- Spans two uprights of a switchgear cabinet where an upper and a lower door meet. It backs the gap between the doors and takes the lower door's earth lead.
- Datum: midway between the uprights, on their front faces, at the height of their fixing holes.
- The uprights are of painted steel, 2 thick, and stand 150 apart. Their faces are 25 wide, with holes of 5 at x = -87.5 and 87.5.
- The doors' edges lie 3 above and 3 below the datum, and 3 in front of the faces. Nothing may touch them.
- A sheet floor between the two rooms begins 27 behind the faces; the bar closes the strip in front of it.
- The earth lead's M6 ring lug needs a downward-facing seat at x = 62.5, 12.5 back.
- Tools reach the fixings only from inside the uprights.
- One per cabinet, 800 a year.

With only 3 between uprights and doors, no screw head fits in front of the bar's own 2 mm sheet. The bar's front leg therefore runs on as an ear over each upright, 19 wide and 2 thick, and is itself tapped M4. Screws come from inside through the uprights' 5 mm holes, and 1 mm stays free before the doors.

The rest is a channel 148 long, 27 deep and 25 high, open at the top. Its front leg stands behind the gap between the doors, and its floor closes the strip ahead of the partition. The floor also gives the earth lead its flat seat, with a 5 mm hole for a 6.3 tapping screw; a twin hole sits at the other end.

Galvanised steel keeps that seat bare and conductive. The way on to the frame leads through the fixings: the uprights are painted, and the M4 screws have 0.5 play all round in their holes, so with plain washers the paint could leave the bar, and the door with it, unearthed. Each screw therefore has a toothed steel washer under its head, 8 across and 0.5 thick, whose teeth cut through the paint round the 5 mm hole. From the ear's thread the earth path runs through screw and washer into the upright. An M4 x 5 screw fills the ear's 2 mm of thread and ends 0.5 in front of it, still 0.5 behind the gap between the doors. At 800 a year I laser the blank, tap it and bend it, using a gooseneck punch for the second leg.

The model, in build123d:

```python
"""Front cross bar."""

import math
from build123d import *

WIDTH = 800
BAY = 600  # width of the drawer bay
PLATE = 2
FLANGE = 25
HOLE_LINE = FLANGE / 2
FLANGE_HOLE = 5
BAR_DROP = 9.5  # from a cross bar's screws to its underside
BAR_EAR, BAR_EAR_DROP = 19, 5  # over an upright's face
M4 = 4
BOND_SCREW = 37.5
SIDES = (-1, 1)


def outline(*corners):
    """A polygon; a corner's third number is its radius."""
    with BuildSketch(mode=Mode.PRIVATE) as sketch:
        Polygon(*[corner[:2] for corner in corners], align=None)
        for radius in {corner[2] for corner in corners if len(corner) == 3}:
            spots = [corner[:2] for corner in corners if corner[2:] == (radius,)]
            fillet([v for v in sketch.vertices() if any(math.dist((v.X, v.Y), spot) < 1e-4 for spot in spots)], radius)
    return sketch.sketch


def folded(path, thick, radius=None):
    """The section of a bent sheet. path follows one face from corner to corner, with the metal on its left."""
    radius = radius or thick
    ways = [(Vector(b) - Vector(a)).normalized() for a, b in zip(path, path[1:])]
    near, far = [], []
    for point, before, after in zip(path, ways[:1] + ways, ways + ways[-1:]):
        across = Vector(point) + Vector(0, 0, 1).cross(before + after) * (thick / (1 + before.dot(after)))
        turn = before.cross(after).Z
        radii = ((), ()) if abs(turn) < 1e-9 else ((radius + thick,), (radius,))[:: 1 if turn > 0 else -1]
        near.append((*point, *radii[0]))
        far.append((across.X, across.Y, *radii[1]))
    return outline(*near, *far[::-1])


def circles(spots, diameter):
    with BuildSketch(mode=Mode.PRIVATE) as sketch:
        with Locations(*spots):
            Circle(diameter / 2)
    return sketch.sketch


def windows(spots, wide, high, radius=0):
    with BuildSketch(mode=Mode.PRIVATE) as sketch:
        with Locations(*spots):
            RectangleRounded(wide, high, radius) if radius else Rectangle(wide, high)
    return sketch.sketch


def field(u0, u1, v0, v1, radius=0):
    return windows([((u0 + u1) / 2, (v0 + v1) / 2)], abs(u1 - u0), abs(v1 - v0), radius)


def pad(sketch, axis, start, end, mode=Mode.ADD):
    """Extrudes a sketch along an axis. Its coordinates are the other two, in the order x, y, z."""
    start, end = sorted((start, end))
    plane = {"x": Plane.YZ.offset(start), "y": Plane.XZ.offset(-end), "z": Plane.XY.offset(start)}[axis]
    return extrude(plane * sketch, amount=end - start, dir=plane.z_dir, mode=mode)


def cut(sketch, axis, start, end):
    pad(sketch, axis, start, end, Mode.SUBTRACT)


def cross_bar(clear):
    """A channel between two uprights; its outer leg runs on over their faces, y = 0, and is tapped M4."""
    half, top = clear / 2, FLANGE - BAR_DROP
    pad(folded([(-PLATE, top), (-PLATE, -BAR_DROP), (FLANGE, -BAR_DROP), (FLANGE, top)], PLATE), "x", 1 - half, half - 1)
    pad(field(-half - BAR_EAR, half + BAR_EAR, -BAR_EAR_DROP, top), "y", -PLATE, 0)
    cut(circles([(side * (half + HOLE_LINE), 0) for side in SIDES], M4), "y", -PLATE, 0)  # toothed washers under the screws' heads earth the bar
    cut(circles([(side * (half + FLANGE - BOND_SCREW), HOLE_LINE) for side in SIDES], FLANGE_HOLE), "z", -BAR_DROP, 0)  # for a door's earth lead


with BuildPart() as bar:
    cross_bar(WIDTH - BAY - 2 * FLANGE)

result = bar.part
```
